Fitted to the front of a drawn-out slide member, this part steers a server's inner member onto the balls and holds the ball cage ready. From the slide member's front end (x rearward), its web's inboard face (y inboard) and mid-height (z): ball raceways of 1.28 mm radius are centred at y 1.21, z ±13.66; the inner member is 25.8 mm high. The 1.2 mm web has a window 6.5 mm high at z 2.4, from x 0 to 35.5, and another 3.8 mm high at z −4.4, from x 2.95 to 6.5. The cage's front bar, 3 mm wide and 0.3 mm thick, lies 0.18 mm above the web and must wait with its front edge at x 25.5 until a 7 mm rivet head, passing 0.7 mm above the web at z 2.4, frees it. Room: 9 mm forward, y −2.7 to 5.6, z ±17.4. Indoors; 100,000 a year.

Sliding contact, a springy catch and a tool-free fit point to one injection moulding in acetal.

The side walls open to 29.2 mm at the mouth and narrow to 26.4 mm at their foot, which with the draft leaves 0.4 mm a side where the inner member is widest. Two prongs lie on the line of the balls. They grow from 0.6 to 2.3 mm in diameter, so the inner member's grooves are centred before they reach a ball. The prongs run 5 mm into the raceways and locate the guide; a 0.5 mm barb in the small window keeps it from pulling out.

The cage catch is a finger 5.5 mm wide, tapering from 2.2 to 1.2 mm in thickness, lying in the long window. Its upright face stands 0.55 mm above the web and stops the cage's bar. Behind it a ridge rises to 1.2 mm. The rivet head presses that ridge down by 0.5 mm, the face drops below the cage, and the bar rides over. The walls have 1° of draft.

CAD program (CadQuery, mm):

```python
"""Entry guide. Its prongs stand in the slide member's raceways, and a barb snaps into the web.

The brief's zero point lies here at x = MIDDLE_FRONT (39), y = DECK (4.4), z = 0.
"""

from math import cos, radians, sin
import cadquery as cq

SHEET = 1.2
SLIDE_HEIGHT, SLIDE_THICK = 38.8, 10
BALL = 2.5
WRAP = 30
RACE = BALL / 2 + 0.03
INNER_BEND = 1.3
WEB_GAP = 0.7
HOLLOW = 1.3
SIN, COS = sin(radians(WRAP)), cos(radians(WRAP))
MIDDLE_FACE = 2 * SHEET + WEB_GAP
DECK = MIDDLE_FACE + HOLLOW  # the web's inboard face
INNER_BALL_Y = SLIDE_THICK - (SHEET + INNER_BEND) * (1 + SIN) - RACE * SIN
OUTER_BALL_Z = SLIDE_HEIGHT / 2 - SHEET - RACE
INNER_BALL_Z = OUTER_BALL_Z - (2 * RACE + SHEET) * COS
MOUTH = 30
MIDDLE_FRONT = 39
LOCK_Z = 2.4
GUIDE_FOOT, GUIDE_TOP, GUIDE_SILL, GUIDE_LEAD = 2.1, 8.7, 3.55, MOUTH + 3.5
GUIDE_OUTSIDE, GUIDE_THROAT, GUIDE_MOUTH, GUIDE_CHAMFER = 16, 13.2, 14.6, 2
PRONG, PRONG_TIP, PRONG_LEAN, PRONG_FULL, PRONG_REAR = 2.3, 0.6, 0.5, 37.5, 44
FINGER_X = 68
FINGER_REAR = 73.5
FINGER_WIDTH = 5.5
SNAP_X, SNAP_REAR, SNAP_Z, SNAP_WIDTH, SNAP_BARB = 42, 45, -4.4, 3.2, 0.5
GUIDE_WALL = [(MOUTH, GUIDE_MOUTH), (GUIDE_LEAD, GUIDE_THROAT), (MIDDLE_FRONT, GUIDE_THROAT),
              (MIDDLE_FRONT, GUIDE_OUTSIDE), (MOUTH, GUIDE_OUTSIDE)]
GUIDE_BAR = [(MOUTH, GUIDE_FOOT), (GUIDE_LEAD, GUIDE_FOOT), (GUIDE_LEAD, GUIDE_SILL), (GUIDE_LEAD - 1, GUIDE_SILL),
             (MOUTH, GUIDE_FOOT + 0.5)]
FINGER = [(GUIDE_LEAD - 1, GUIDE_SILL), (GUIDE_LEAD, GUIDE_FOOT), (FINGER_REAR, DECK - SHEET),
          (FINGER_REAR, DECK), (FINGER_X + 1.8, DECK + 1.2), (FINGER_X + 1.2, DECK + 1.2), (FINGER_X, DECK + 0.55),
          (FINGER_X, DECK), (GUIDE_LEAD + 2, DECK)]
SNAP_FACE = DECK - SHEET - 0.1
SNAP = [(GUIDE_LEAD, GUIDE_FOOT), (SNAP_REAR, GUIDE_FOOT), (SNAP_REAR, SNAP_FACE - 0.2), (SNAP_X + 0.6, SNAP_FACE + 0.1 + SNAP_BARB),
        (SNAP_X, SNAP_FACE + 0.1 + SNAP_BARB), (SNAP_X, SNAP_FACE), (GUIDE_LEAD, SNAP_FACE)]


def prism(corners, width, z=0):
    """A plan's outline, about z."""
    return cq.Workplane("XY", origin=(0, 0, z)).polyline(corners).close().extrude(width / 2, both=True)


wall = (
    cq.Workplane("XZ", origin=(0, GUIDE_FOOT, 0))
    .polyline(GUIDE_WALL)
    .close()
    .extrude(-(GUIDE_TOP - GUIDE_FOOT), taper=1)
    .cut(prism([(MOUTH, GUIDE_TOP - GUIDE_CHAMFER), (GUIDE_LEAD, GUIDE_TOP), (MOUTH, GUIDE_TOP)], SLIDE_HEIGHT))
)

prong = (
    cq.Workplane("YZ", origin=(GUIDE_LEAD, INNER_BALL_Y + PRONG_LEAN, INNER_BALL_Z))
    .circle(PRONG_TIP / 2)
    .workplane(offset=PRONG_FULL - GUIDE_LEAD)
    .center(-PRONG_LEAN, 0)
    .circle(PRONG / 2)
    .workplane(offset=PRONG_REAR - PRONG_FULL)
    .circle(PRONG / 2)
    .loft(ruled=True)
)

guide = (
    wall.union(prong)
    .mirror("XY", union=True)
    .union(prism(GUIDE_BAR, 2 * GUIDE_MOUTH))
    .union(prism(FINGER, FINGER_WIDTH, LOCK_Z))
    .union(prism(SNAP, SNAP_WIDTH, SNAP_Z))
)

result = guide
```
